Joins a shaft encoder to the rear cover of a servo motor and encloses the coupling between them.

- Datum: cover face z = 0, rearward positive.
- Cover: bore 64 mm, 17 mm deep; four M5 threads on a 78 circle at 45°.
- Encoder: flange face at z = 45, 64 mm diameter; pilot 50 mm, 4 mm long; four M4 threads on a 42 circle, turned 12°. Its body behind is up to 68 mm across, save at 12°, where a connector boss 28 mm wide reaches 40 mm from the axis and its connector 60 mm.
- Coupling: 25 mm diameter, z = 16.5 to 40.5. Its M4 set screw at z = 20 must be reached from above with the encoder in place, then closed off.
- The encoder weighs about 0.4 kg and turns at 1,650 rpm with negligible torque.
- Hosed down, IP65; up to 95 °C.
- Yearly need: 200.

What matters is that two pilots line up, so the adapter is turned from 6061-T6 bar: a 63.96 mm spigot at the front and a 50 mm recess at the rear.

A 54 mm room holds the coupling and the heads of the M4 screws, which go in from inside before the adapter is mounted. The rear wall is 10 mm thick, 6 mm under the pilot recess. Its 30 mm bore lets the 25 mm coupling pass.

The M5 screws run the full length from the rear. On the 78 circle their heads clear the 68 mm encoder body, and at 45° they pass the connector boss by 3 mm, so encoder and adapter come off as one. That sets the outside at 92 mm.

A radial M8 × 1 hole at z = 20.5 gives a hex key access to the set screw and takes a plug. One O-ring groove in the spigot and one in the rear face, under the encoder's flange, keep water out.

The part in CadQuery (millimetres):

```python
"""Encoder adapter."""

import math
import cadquery as cq

CLEARANCE = {3: 3.4, 4: 4.5, 5: 5.5, 6: 6.6, 10: 11.0}
COUNTERBORE = {5: 10.0, 6: 11.0, 10: 17.0}
PILOT_PLAY = 0.04
CORD_GROOVE_W = 3.4
CORD_GROOVE_DEPTH = 2.0
ADAPTER_D, ADAPTER_L = 92.0, 45.0
ADAPTER_SPIGOT, ADAPTER_SPIGOT_L, ADAPTER_ROOM, ADAPTER_WALL = 64.0, 8.0, 54.0, 10.0
ADAPTER_PCD = 78.0
ADAPTER_SINK = 8.0
ADAPTER_GROOVE = -2 - CORD_GROOVE_W
ENCODER_PILOT, ENCODER_PILOT_H, ENCODER_PCD = 50.0, 4.0, 42.0  # synchro flange
ADAPTER_OUT = [(ADAPTER_SPIGOT - PILOT_PLAY, -ADAPTER_SPIGOT_L, 0.8), (ADAPTER_SPIGOT - PILOT_PLAY, 0), (ADAPTER_D, 0, 0.5), (ADAPTER_D, ADAPTER_L, 1)]
ADAPTER_BORE = [(ADAPTER_ROOM, -ADAPTER_SPIGOT_L, 0.5), (ADAPTER_ROOM, ADAPTER_L - ADAPTER_WALL), (30, ADAPTER_L - ADAPTER_WALL),
                (30, ADAPTER_L - ENCODER_PILOT_H), (ENCODER_PILOT, ADAPTER_L - ENCODER_PILOT_H), (ENCODER_PILOT, ADAPTER_L, 0.5)]
FACE_GROOVE_D = 57.0
FACE_GROOVE_W = 3.0
FACE_GROOVE_DEPTH = 1.5
ACCESS, ACCESS_SINK_D, ACCESS_SINK, ACCESS_PITCH, ACCESS_TAP = 20.5, 13.0, 4.0, 1.0, 10.0
ENCODER_TURN = 12


def polar(radius, degrees):
    return radius * math.cos(math.radians(degrees)), radius * math.sin(math.radians(degrees))


def bolt_circle(diameter, count, start=0):
    return [polar(diameter / 2, start + k * 360 / count) for k in range(count)]


def chamfered(outline):
    """A closed outline as (diameter, z), its chamfers cut."""
    points = []
    for k, (d, z, *chamfer_size) in enumerate(outline):
        if not chamfer_size:
            points.append((d, z))
            continue
        for other in (outline[k - 1], outline[(k + 1) % len(outline)]):
            share = chamfer_size[0] / math.hypot((other[0] - d) / 2, other[1] - z)
            points.append((d + (other[0] - d) * share, z + (other[1] - z) * share))
    return points


def half_section(outside, bore):
    """The half section between an outside and a bore, both listed from front to rear."""
    return cq.Workplane("XZ").polyline([(d / 2, z) for d, z in chamfered(outside + bore[::-1])]).close()


def ring(inner, outer, z, length):
    return cq.Workplane("XY", origin=(0, 0, z)).circle(outer / 2).circle(inner / 2).extrude(length)


def cord_groove(seat, z):
    return ring(seat - 2 * CORD_GROOVE_DEPTH, seat + 1, z, CORD_GROOVE_W)


adapter = (
    half_section(ADAPTER_OUT, ADAPTER_BORE)
    .revolve(360, (0, 0, 0), (0, 1, 0))
    .cut(cord_groove(ADAPTER_SPIGOT, ADAPTER_GROOVE))
    .cut(ring(FACE_GROOVE_D - FACE_GROOVE_W, FACE_GROOVE_D + FACE_GROOVE_W, ADAPTER_L - FACE_GROOVE_DEPTH, FACE_GROOVE_DEPTH))
)
adapter = (
    adapter.copyWorkplane(cq.Workplane("XY", origin=(0, 0, ADAPTER_L)))
    .pushPoints(bolt_circle(ADAPTER_PCD, 4, 45))
    .cboreHole(CLEARANCE[5], COUNTERBORE[5], ADAPTER_SINK, ADAPTER_L)
    .pushPoints(bolt_circle(ENCODER_PCD, 4, ENCODER_TURN))
    .hole(CLEARANCE[4], ADAPTER_WALL)
)
adapter = (
    adapter.copyWorkplane(cq.Workplane("ZX", origin=(0, ADAPTER_D / 2, ACCESS)))
    .pushPoints([(0, 0)])
    .cboreHole(8, ACCESS_SINK_D, ACCESS_SINK, ACCESS_SINK + ACCESS_TAP)
    .pushPoints([(0, 0)])
    .hole(8 - ACCESS_PITCH, ADAPTER_D / 2)
)

result = adapter
```
